- Turns three contact rotors by 40 degrees when a spring-driven peg strikes it, and shows their position. It must insulate the handle side from the contacts.
- Datum: its axis X (to the right) where the handle shaft's axis Z (forward) crosses it.
- Bearings: 25.2 mm bores, X = ±16.5 to ±18.5.
- Couplings: eight teeth 3.6 mm wide, root radius 8, outer radius 10.7. At OFF the rotors' teeth stand 22.5 degrees either side of forward, and so on round. A 6 mm plug enters at the left; the right end enters a socket by 6 mm.
- Peg: 6 mm ball end, centre at Z = -6, swinging 45 degrees either side of +X at radius 12 round Z, on the +Y side at OFF. Up to 470 N. The shaft must stay still until the peg is past the middle.
- Handle shaft: 11 mm, straight through the centre.
- Buffers: faces at Z = 9, centred at X = 4.9, Y = ±18.7, giving up to 6 degrees of overrun.
- Indicator window: 1.6 mm wide and 3.6 mm high, at X = 12.5, Y = 0, inner face Z = 31.3; red until the contacts are open.
- 30,000 a year.

The idle travel of the peg depends on the yoke keeping its shape, and the piece must insulate. PPS-GF40 is stiff and takes up hardly any water, so I mould the whole shaft in it, in red, with the flag included.

The handle shaft runs through the middle, so the two toothed ends are joined by a bar on either side of it. The bars stand 12.7 mm apart at the axis and flare away from it, which clears the 11 mm shaft through 26 degrees each way: half the turn plus the overrun.

The jaws stand 8.25 mm either side of centre at their knee. A 6 mm ball therefore crosses some 10 mm before it pushes. Beyond the knee they flare by 19 degrees, and the ball ends its stroke on that slope.

Ribbed wings reach 25 mm out and are cut at 20 degrees, so they meet the buffers flat at each end of the turn. The 2.4 mm flag's tip leaves the window at OFF, but its sloping edge stays visible deeper in. It fills the window's whole height, 2.5 to 12 mm behind the inner face, so an edge left red would make the window look red with the contacts open. After moulding, I therefore have that edge hot-stamped white on every shaft for 20 mm from the tip, so that only the tip's face shows red. The part in view ends 12 mm from the tip, so at OFF the window is white over its whole height. The foil is white pigment without a metal layer, because the shaft must insulate.

CAD program (CadQuery, mm):

```python
"""Cross shaft. Origin at the brief's datum, but here X runs forward, Y up and Z to the left.
Drawn at mid travel: a socket and a plug joined by two bars, and a yoke that the drive pin throws.
It is an insulator, between the contacts and the handle."""

from math import cos, radians, sin, tan
import cadquery as cq

WALL, DRAFT, PLAY = 2, 0.6, 0.2
MECH_W = 37
THROW = 90
ROTOR_TURN = 40
OVERRUN = 6  # of the rotors into their buffers, and of the handle past ON
JOURNAL_R, HUB_R, TEETH, TOOTH_W = 12.5, 13.5, 8, 3.6
SOCKET_R, GROOVE_R, PLUG_L = 8, 10.7, 6
MECH_SIDE = MECH_W / 2
MECH_FRONT = 33.3
FLAG_R = 12.5
SHAFT_D = 11
DRIVE_R = 12
BALL_R = 3
BALL_Z = -6
JAW_L, JAW_T, JAW_NOSE, JAW_ROOT, JAW_KNEE, JAW_FLARE, JAW_FILLET = 11, 6, 2, 1, 6, 19, 2.4
WING_L, FLAG_T, FLAG_ANGLES = 25, 2.4, (-24, 16)
BUFFER = (9, 10, 6)
BUFFER_AT = (4.9, 18.7, 9)


def polar(r, angle):
    return r * cos(radians(angle)), r * sin(radians(angle))


def both_halves(points):
    """Closes the upper half of an outline with its mirror image."""
    return points + [(x, -y, *r) for x, y, *r in reversed(points) if y]


def outline(points):
    """A polygon; a third number rounds that corner."""
    corners = [p[:2] for p in points]
    sketch = cq.Sketch().polygon(corners + corners[:1])
    for x, y, r in (p for p in points if len(p) == 3):
        sketch = sketch.vertices(cq.selectors.NearestToPointSelector((x, y, 0))).fillet(r).reset()
    return sketch


def coupling(start, depth, turn, less=0):
    """The toothed shape by which the cross shaft and the rotors drive each other."""
    def level():
        return cq.Workplane("XY", origin=(0, 0, start))

    body = level().circle(SOCKET_R - less).extrude(depth, taper=DRAFT)
    # Each bar makes two opposite teeth
    teeth = level().rect(3 * SOCKET_R, TOOTH_W - less).extrude(depth, taper=DRAFT)
    for i in range(TEETH // 2):
        body = body.union(teeth.rotate((0, 0, 0), (0, 0, 1), turn + (i + 0.5) * 360 / TEETH))
    tips = level().circle(GROOVE_R - less).extrude(depth, taper=DRAFT)
    return body.intersect(tips.rotate((0, 0, 0), (0, 0, 1), turn))


def pad(y0, y1, z0, z1, depth):
    """A block that rises from the YZ plane, narrowing by the draft."""
    return (
        cq.Workplane("YZ")
        .center((y0 + y1) / 2, (z0 + z1) / 2)
        .rect(y1 - y0, z1 - z0)
        .extrude(depth, taper=DRAFT)
    )


end, socket, disc, half, swing = MECH_SIDE - PLAY, MECH_SIDE - PLUG_L - 0.5, -15.7, ROTOR_TURN / 2, radians(ROTOR_TURN / 2 + OVERRUN)
bar, yoke_end = (SHAFT_D / 2 + PLAY) / cos(swing), -SHAFT_D / 2 - 0.9
ball_side = polar(DRIVE_R, THROW / 2)[1]
ball_x = BALL_Z * cos(radians(half)) - ball_side * sin(radians(half))
ball_y = BALL_Z * sin(radians(half)) + ball_side * cos(radians(half))
flare = radians(JAW_FLARE)
jaw = ball_y + BALL_R / cos(flare) + (ball_x + JAW_KNEE) * tan(flare) + 0.03
wing = [((BUFFER_AT[2] - y * sin(radians(half))) / cos(radians(half)), y) for y in (WING_L, WING_L - 10)]

shaft = cq.Workplane("XY").circle(JOURNAL_R).extrude(end, both=True)

# Waist between the two discs, opening outwards by the draft
top, rise = socket - WALL, HUB_R * tan(radians(DRAFT))
waist = (
    cq.Workplane("XZ")
    .polyline([
        (0, disc), (HUB_R, disc - rise), (HUB_R, top + rise),
        (0, top), (-HUB_R, top + rise), (-HUB_R, disc - rise),
    ])
    .close()
    .extrude(MECH_W, both=True)
)
shaft = shaft.cut(waist)

for depth in (-JAW_L, JAW_T / 2):
    shaft = shaft.union(pad(-jaw - JAW_T, jaw + JAW_T, disc - 0.5, yoke_end, depth))

# Ribbed wings that land on the buffers
wings = pad(bar + 3.5, WING_L, disc + PLAY, BUFFER[0] / 2 - BUFFER_AT[0], -6).union(
    pad(bar + 3.5, WING_L, disc + PLAY, BUFFER[0] / 2 - BUFFER_AT[0], wing[1][0])
)
for tip, root in (wing, [(-WALL, WING_L), (-6, WING_L - 10)]):
    wings = wings.cut(cq.Workplane("XY").polyline([tip, root, (root[0], WING_L)]).close().extrude(disc))
shaft = shaft.union(wings).union(wings.mirror("XZ"))

for z0, z1 in ((-14, -9), (-6.3, -2.6)):
    y0, y1 = jaw + 3.8, WING_L - 4
    core = (
        cq.Workplane("YZ", origin=(-JAW_L, (y0 + y1) / 2, (z0 + z1) / 2))
        .placeSketch(cq.Sketch().rect(y1 - y0, z1 - z0).vertices().fillet(0.8).reset())
        .extrude(JAW_L, taper=DRAFT)
    )
    shaft = shaft.cut(core).cut(core.mirror("XZ"))

bars = [(0, bar), (6, bar + 6 * tan(swing)), (6, 10.8, 0.6), (0, 11), (-6, 10.8, 0.6), (-6, bar + 6 * tan(swing))]
side_bar = cq.Workplane("XY", origin=(0, 0, disc - 1)).placeSketch(outline(bars)).extrude(socket - disc)
shaft = shaft.union(side_bar).union(side_bar.mirror("XZ"))

# The pin's shank starts a jaw by its nose and the ball ends on its flare, so the springs have a long lever wherever the contacts wipe
nose = (-JAW_L, jaw + (JAW_L - JAW_KNEE) * tan(flare), JAW_NOSE)
mouth = [(-JAW_ROOT, jaw - 0.1, 2.5), (-JAW_KNEE, jaw, 6), nose, (-JAW_L, WING_L), (-WING_L, WING_L)]
room = (
    cq.Workplane("XY", origin=(0, 0, disc))
    .placeSketch(outline(both_halves(mouth)))
    .extrude(yoke_end + 1.2 - disc)
    .faces("<Z")
    .edges()
    .filter(lambda e: -JAW_L - 1 < e.Center().x < 0)
    .fillet(JAW_FILLET)
)
shaft = shaft.cut(room)

# Flag whose tip shows in the cover's window until the contacts are fully open.
# Its upper edge lies behind the window at OFF, and is hot-stamped white for 20 mm from the tip
reach = MECH_FRONT - WALL - 0.6
low, high = (polar(reach, angle)[1] for angle in FLAG_ANGLES)
shaft = shaft.union(pad(low, high, -FLAG_R - FLAG_T / 2, FLAG_T / 2 - FLAG_R, reach))
window = (
    cq.Workplane("XY")
    .moveTo(*polar(reach - 0.1, -30))
    .threePointArc((reach - 0.1, 0), polar(reach - 0.1, 30))
    .lineTo(*polar(reach + 5, 30))
    .threePointArc((reach + 5, 0), polar(reach + 5, -30))
    .close()
    .extrude(disc)
)
shaft = shaft.cut(window)

# Plug and socket
shaft = shaft.union(coupling(-end, end - MECH_SIDE - PLUG_L, half, 0.15))
shaft = shaft.cut(coupling(end, socket - end, half))
shaft = shaft.cut(
    cq.Workplane("XY", origin=(0, 0, -MECH_SIDE - PLUG_L))
    .circle(SOCKET_R - 2.5)
    .extrude(MECH_SIDE + PLUG_L - end, taper=2)
)

result = shaft
```
